In a switch's click mechanism, two opposed sliders each press a steel roller into a notched wheel. We need 100,000 sliders a year. Distances are from the wheel's axis.

- **Roller:** 2.5 x 11.8 mm, parallel to the axis, its centre at 12.04 mm in a notch. It moves out 2.4 mm over each crest and must not escape sideways.
- **Wheel:** 12 mm wide; its crests sweep a 13.2 mm radius.
- **Guide:** a nylon housing, 22.1 mm wide at its narrowest, with walls from 10.5 to 22 mm out. Along the axis there is 12.3 mm of room.
- **Springs:** two side by side, 7.5 mm across, 5.6 mm either side of the centreline. They stand on the housing at 23.5 mm and must be 9.5 mm long with the roller in a notch. Each gives 23 N there and 37 N on a crest.
- **Conditions:** greased, damp, -25 to +40 °C, moved by hand a few times a month.

A slider this wide and short could tilt and jam when a flank pushes the roller sideways. Two legs therefore reach down beside the wheel to 10.5 mm from the axis, which makes the guided length 8.5 mm. Between them the underside is hollowed to a 13.5 mm radius, clear of the crests.

The roller lies in a trough about 1 mm deep in a central nose. The trough holds it sideways, and the wheel keeps it from dropping out.

The springs must be 9.5 mm long, so their seats lie at 23.5 - 9.5 = 14 mm. They stand in pockets 7.9 mm across and 5 mm deep. On a crest the slider's outer face reaches 19 + 2.4 = 21.4 mm, still 2.1 short of the housing.

Acetal is chosen because it slides well on nylon and takes up little water. At 21.9 mm wide the slider has 0.2 mm of play, and unfilled nylon growing by 1 % in the damp would use it up. It is injection moulded.

The model, in OpenSCAD:

```openscad
// Slider. Z points away from the shaft, whose axis is Y.

$fn = 96;

DRAFT = 0.5;
PLAY = 0.1;
STAR_W = 12;
STAR_ROOM = 13.5;
ROLLER_D = 2.5;
SLIDER_W = 22;
SLIDER_FOOT = 10.5;
SLIDER_LIP = 12.3;
SLIDER_SEAT = 14;
SLIDER_TOP = 19;
DETENT_X = 5.6;
DETENT_OD = 7.5;
SIDES = [1, -1];
CORNER_R = 1;
EPS = 0.01;

// the star's root and the knee of its tooth
ROOT = 10.5;
KNEE_X = 11.8 * cos(8);
KNEE_Y = 11.8 * sin(8);
ROLLER_AT = ROOT + ROLLER_D / 2 / sin(atan2(KNEE_Y, KNEE_X - ROOT));

// Rounded block, w by d at the top and narrowing by the draft angle toward the foot.
module drafted_block(w, d, r, foot, top) {
    hull()
        for (x = SIDES, y = SIDES)
            translate([x * (w / 2 - r), y * (d / 2 - r), foot])
                cylinder(h = top - foot, r1 = r - (top - foot) * tan(DRAFT), r2 = r);
}

// Moulded holes, d across at the floor and opening toward the mouth.
module cores(spots, d, floor, mouth) {
    h = mouth - floor + EPS;
    for (spot = spots)
        translate([spot[0], spot[1], floor])
            cylinder(h = h, r1 = d / 2, r2 = d / 2 + h * tan(DRAFT));
}

// room for the star, round a nose with the roller's seat
module star_room() {
    rotate([90, 0, 0])
        linear_extrude(2 * STAR_W, center = true) {
            difference() {
                circle(STAR_ROOM, $fn = 192);
                polygon([[-2, SLIDER_LIP], [2, SLIDER_LIP], [8, SLIDER_SEAT], [-8, SLIDER_SEAT]]);
            }
            translate([0, ROLLER_AT - 0.05])
                circle(ROLLER_D / 2 + 0.05);
        }
}

difference() {
    drafted_block(SLIDER_W - PLAY, STAR_W, CORNER_R, SLIDER_FOOT, SLIDER_TOP);
    star_room();
    cores([for (i = SIDES) [i * DETENT_X, 0]], DETENT_OD + 0.4, SLIDER_SEAT, SLIDER_TOP);
    translate([-DETENT_X, -(DETENT_OD - 2) / 2, SLIDER_TOP - 3])
        cube([2 * DETENT_X, DETENT_OD - 2, 3 + EPS]);
}
```
